The rear half of a flat gearbox holds the motor, two gear pins and the output's rear bush. Origin: motor axis, at the face on which the Ø25 motor seats; heights run toward the cover, in mm.

- Motor: nose Ø7 × 1.5; two M2.5 threads 17 apart, at 36° to X.
- Cover: joint at 12.2, R24 round the motor and R12.2 round the output at (-27, 0). Posts Ø4.98, 4.8 and 4.98, down to 5.7, at (0.99, 18.97), (17.36, -7.73) and (-18.65, -12.06), tapped M2.5 for 8 mm screws.
- Rear bush: Ø8.03, from 3.5 to 7.5; 125 N, thrust 10 N.
- Pins with Ø2.02 feet: at (-5.88, 8.09), gear from 2.5 up, 74 N; at (-15.88, 8.08), collar seat at 2.0, foot 4.5 long, 140 N.
- Other ratios: four more pin places, 10 from the motor axis at -114°, -54°, 6° and 66° to X; their bosses stay undrilled here.
- Gear tips: R9.98 round the output from 8.0 up; R7.44 round the second pin from 5.0 up; R8.24 round the first pin from 2.5 up.
- Keeps grease in. 20,000 a year.

The case is a closed cup with many seats that must agree in height and centre distance. I cast it in zinc and cut the joint, pin bosses and seats in one set-up.

The wall is 0.9 thick at the mouth, with 0.8° of draft outside and 1.6° inside, and clears all three gears by at least 0.5. The floor is 1.5.

The second pin's foot is longer than the floor is thick. A cup therefore stands 4.1 behind the floor, clear of the motor, and gives 4.15 of grip after chamfers. The first pin lies under the motor's face, so its hole goes straight through a 1 mm boss.

The rear bush stops on a shoulder at 3.5, which takes the shaft's thrust. Three bosses tied to the wall have Ø5 bores for the posts. From behind, 3 mm recesses sink the screw heads.

CAD program (build123d, mm):

```python
"""Case. Zinc die casting, parted at its rim."""

import math
from build123d import *

WIDE_R = 24
NOSE_R = 12.2
OUTPUT_OFFSET = 27
FLANK = 90 + math.degrees(math.asin((WIDE_R - NOSE_R) / OUTPUT_OFFSET))  # where the arcs meet their tangents
CASE_H = 12.2
CASE_INSET = 0.7  # behind the cover's flange
CASE_DRAFT = 0.8  # the wall leaves its die with this
CASE_EDGE_R = 0.6
WALL = 0.9  # at the mouth
FLOOR = 1.5
INNER_DRAFT = 1.6
ROOT_R = 0.5  # inside corners of the castings
LEAD_IN = 0.3
FINE_LEAD_IN = 0.15  # on holes of 3 and less
REAR_BOSS_D = 10.8
REAR_RELIEF_D = 6  # grease room under the shaft
RELIEF_DRAFT = 7  # the second pin's cup and the grease room
POST_CIRCLE_R = 19
POST_ANGLES = (87, -24)
NOSE_POST_SHIFT = 11.5  # along the straight flank, as near the output as its wheel allows
POST_D = 5  # H7 in the case
POST_L = 6.5
POST_END_GAP = 0.2
POST_BOSS_D = 7.4
POST_BOSS_BLEND_R = 1.2
POST_BORE_DRILL_D = 4.8  # runs on past the reamer
HEAD_RECESS_D = 5.4
HEAD_RECESS_H = 3
SCREW_HOLE_D = 2.9
RING_R = 10
RING_FIRST = -114
RING_STEP = 60
RING_COUNT = 5
PIN_D = 2  # H7 in case and cover
PIN_END_GAP = 0.1
PIN_LONG_FOOT_L = 4.5  # of the second pin, which reaches into a cup behind the floor
PIN_BOSS_D = 4.2
FLOOR_BOSS_H = 0.5
FIRST_BOSS_H = 1
PIN_CUP_FLOOR = 1
PIN_DRILL_D = 1.9  # runs on past the reamer in the blind holes
RUN_OUT = 0.5
STAGE_2 = (0.4, 14, 36, 0.4)
STAGE_3 = (0.5, 16, 39, 0.55)
LEVEL_GAP = 0.5  # between wheels that overlap
FIRST_WHEEL_W = 2
SECOND_WHEEL_W = 2.5
REAR_BUSH_D = 8  # ISO 2795, 4 x 8 x 4, r7 in an H7 seat
REAR_BUSH_L = 4
REAR_BUSH_PROUD = 0.2
REAR_SHIM_T = 0.5  # DIN 988
MOTOR_ANGLE = 36
MOTOR_NOSE_D = 7
MOTOR_SCREW_PITCH = 17
FLOOR_BOSS_Z = FLOOR + FLOOR_BOSS_H
FIRST_WHEEL_Z = FLOOR + FIRST_BOSS_H
SECOND_WHEEL_Z = FIRST_WHEEL_Z + FIRST_WHEEL_W + LEVEL_GAP
OUTPUT_WHEEL_Z = SECOND_WHEEL_Z + SECOND_WHEEL_W + LEVEL_GAP
COLLARED_PIN_Z = FLOOR_BOSS_Z - PIN_LONG_FOOT_L
CUP_SEAT_Z = COLLARED_PIN_Z - PIN_END_GAP
PIN_CUP_H = RUN_OUT + PIN_CUP_FLOOR - CUP_SEAT_Z
POST_Z = CASE_H - POST_L
POST_BORE_Z = POST_Z - POST_END_GAP
REAR_BUSH_Z = OUTPUT_WHEEL_Z - REAR_SHIM_T - REAR_BUSH_L
REAR_BOSS_Z = REAR_BUSH_Z + REAR_BUSH_L - REAR_BUSH_PROUD
STAND = (Align.CENTER, Align.CENTER, Align.MIN)
HANG = (Align.CENTER, Align.CENTER, Align.MAX)


def tan(angle):
    return math.tan(math.radians(angle))


def polar(radius, angle, centre=(0, 0)):
    return centre[0] + radius * math.cos(math.radians(angle)), centre[1] + radius * math.sin(math.radians(angle))


def heading(start, end):
    return math.degrees(math.atan2(end[1] - start[1], end[0] - start[0]))


def centre_distance(stage):
    module, pinion, wheel, _ = stage
    return module * (pinion + wheel) / 2


def bridge(start, end, first, second):
    """The point that lies first from start and second from end, to the right of the line between them."""
    span = math.dist(start, end)
    opening = math.degrees(math.acos((first**2 + span**2 - second**2) / (2 * first * span)))
    return polar(first, heading(start, end) - opening, start)


MOUTH_INSET = CASE_INSET + WALL
MOTOR_AT = (0, 0)
OUTPUT_AT = (-OUTPUT_OFFSET, 0)
RING = [polar(RING_R, RING_FIRST + k * RING_STEP) for k in range(RING_COUNT)]
FIRST_PIN = RING[-1]
SECOND_PIN = bridge(FIRST_PIN, OUTPUT_AT, centre_distance(STAGE_2), centre_distance(STAGE_3))
PIN_PLACES = [*RING, SECOND_PIN]
POSTS = [*(polar(POST_CIRCLE_R, angle) for angle in POST_ANGLES), polar(NOSE_POST_SHIFT, -FLANK - 90, polar(POST_CIRCLE_R, -FLANK))]
POST_HEADINGS = (*POST_ANGLES, -FLANK)  # toward the wall
MOTOR_SCREWS = [polar(MOTOR_SCREW_PITCH / 2, MOTOR_ANGLE + turn) for turn in (0, 180)]


def pear(inset=0, z=0):
    """The gearbox's outline, set in by inset: two arcs and their tangents."""
    wide, nose = WIDE_R - inset, NOSE_R - inset
    with BuildSketch(Plane.XY.offset(z)) as outline:
        with BuildLine():
            big = CenterArc(MOTOR_AT, wide, -FLANK, 2 * FLANK)
            small = CenterArc(OUTPUT_AT, nose, FLANK, 360 - 2 * FLANK)
            Line(big @ 1, small @ 0)
            Line(small @ 1, big @ 0)
        make_face()
    return outline.sketch


def corners(face, vertices):
    """Those of the vertices at which the face's outline has a kink."""
    def kinked(vertex):
        one, other = (e.tangent_at(Vector(vertex)) for e in face.edges() if e.distance_to(vertex) < 1e-6)
        return abs(one.dot(other)) < 0.999
    return [v for v in vertices if kinked(v)]


def chamber(inset, z):
    """The room for the gears: the pear, less the three bosses that are tied to its wall."""
    room = pear(inset)
    with BuildSketch(Plane.XY.offset(z)) as outline:
        add(room)
        for post, angle in zip(POSTS, POST_HEADINGS):
            with Locations(post):
                Circle(POST_BOSS_D / 2, mode=Mode.SUBTRACT)
                Rectangle(POST_BOSS_D, POST_BOSS_D, rotation=angle, align=(Align.MIN, Align.CENTER), mode=Mode.SUBTRACT)
        fillet(corners(outline.face(), outline.vertices()), POST_BOSS_BLEND_R)
    return outline.sketch


def edges_at(part, z):
    return part.edges().filter_by(lambda e: all(abs((e @ t).Z - z) < 1e-4 for t in (0, 0.3, 0.6)))


def circles(part, diameter, *levels):
    """The round edges of that diameter at those heights."""
    return [e for z in levels for e in edges_at(part, z).filter_by(GeomType.CIRCLE) if abs(2 * e.radius - diameter) < 1e-3]


boss_h = REAR_BOSS_Z - FLOOR
with BuildPart() as case:
    extrude(-pear(CASE_INSET, CASE_H).face(), CASE_H, taper=CASE_DRAFT)
    fillet(edges_at(case, 0), CASE_EDGE_R)
    extrude(-chamber(MOUTH_INSET, CASE_H).face(), CASE_H - FLOOR, taper=INNER_DRAFT, mode=Mode.SUBTRACT)

    # Bosses for the rear bush and the pins
    with Locations((*OUTPUT_AT, FLOOR)):
        Cone(REAR_BOSS_D / 2 + boss_h * tan(INNER_DRAFT), REAR_BOSS_D / 2, boss_h, align=STAND)
    fillet(edges_at(case, FLOOR), ROOT_R)
    for place in PIN_PLACES:
        height = FIRST_BOSS_H if place == FIRST_PIN else FLOOR_BOSS_H
        with Locations((*place, FLOOR)):
            Cone(PIN_BOSS_D / 2 + height / 2, PIN_BOSS_D / 2, height, align=STAND)
    with Locations(SECOND_PIN):
        Cone(PIN_BOSS_D / 2, PIN_BOSS_D / 2 + PIN_CUP_H * tan(RELIEF_DRAFT), PIN_CUP_H, align=HANG)
    fillet(edges_at(case, -PIN_CUP_H), ROOT_R)

    # Seat of the rear bush, with a shoulder
    with Locations((*OUTPUT_AT, REAR_BUSH_Z)):
        Cylinder(REAR_BUSH_D / 2, REAR_BUSH_L, align=STAND, mode=Mode.SUBTRACT)
        Cone(REAR_RELIEF_D / 2 - (REAR_BUSH_Z - FLOOR) * tan(RELIEF_DRAFT), REAR_RELIEF_D / 2, REAR_BUSH_Z - FLOOR, align=HANG, mode=Mode.SUBTRACT)
    chamfer(circles(case, REAR_BUSH_D, REAR_BOSS_Z), LEAD_IN)

    # Bores for the cover's posts, and recesses for the heads of their screws
    with Locations(*((*post, POST_BORE_Z) for post in POSTS)):
        Cylinder(POST_D / 2, CASE_H - POST_BORE_Z, align=STAND, mode=Mode.SUBTRACT)
        Cylinder(POST_BORE_DRILL_D / 2, RUN_OUT, align=HANG, mode=Mode.SUBTRACT)
    with Locations(*POSTS):
        Cone(HEAD_RECESS_D / 2 + HEAD_RECESS_H * tan(INNER_DRAFT), HEAD_RECESS_D / 2, HEAD_RECESS_H, align=STAND, mode=Mode.SUBTRACT)
        Cylinder(SCREW_HOLE_D / 2, POST_BORE_Z, align=STAND, mode=Mode.SUBTRACT)
    chamfer(circles(case, POST_D, CASE_H), LEAD_IN)

    # Holes for the two pins, the motor's nose and its screws
    with Locations(FIRST_PIN):
        Cylinder(PIN_D / 2, FIRST_WHEEL_Z, align=STAND, mode=Mode.SUBTRACT)
    with Locations((*SECOND_PIN, CUP_SEAT_Z)):
        Cylinder(PIN_D / 2, FLOOR_BOSS_Z - CUP_SEAT_Z, align=STAND, mode=Mode.SUBTRACT)
        Cylinder(PIN_DRILL_D / 2, RUN_OUT, align=HANG, mode=Mode.SUBTRACT)
    Cylinder(MOTOR_NOSE_D / 2, FLOOR, align=STAND, mode=Mode.SUBTRACT)
    with Locations(*MOTOR_SCREWS):
        Cylinder(SCREW_HOLE_D / 2, FLOOR, align=STAND, mode=Mode.SUBTRACT)
    chamfer(circles(case, PIN_D, FIRST_WHEEL_Z, FLOOR_BOSS_Z), FINE_LEAD_IN)
    chamfer(circles(case, MOTOR_NOSE_D, 0), LEAD_IN)

result = case.part
```
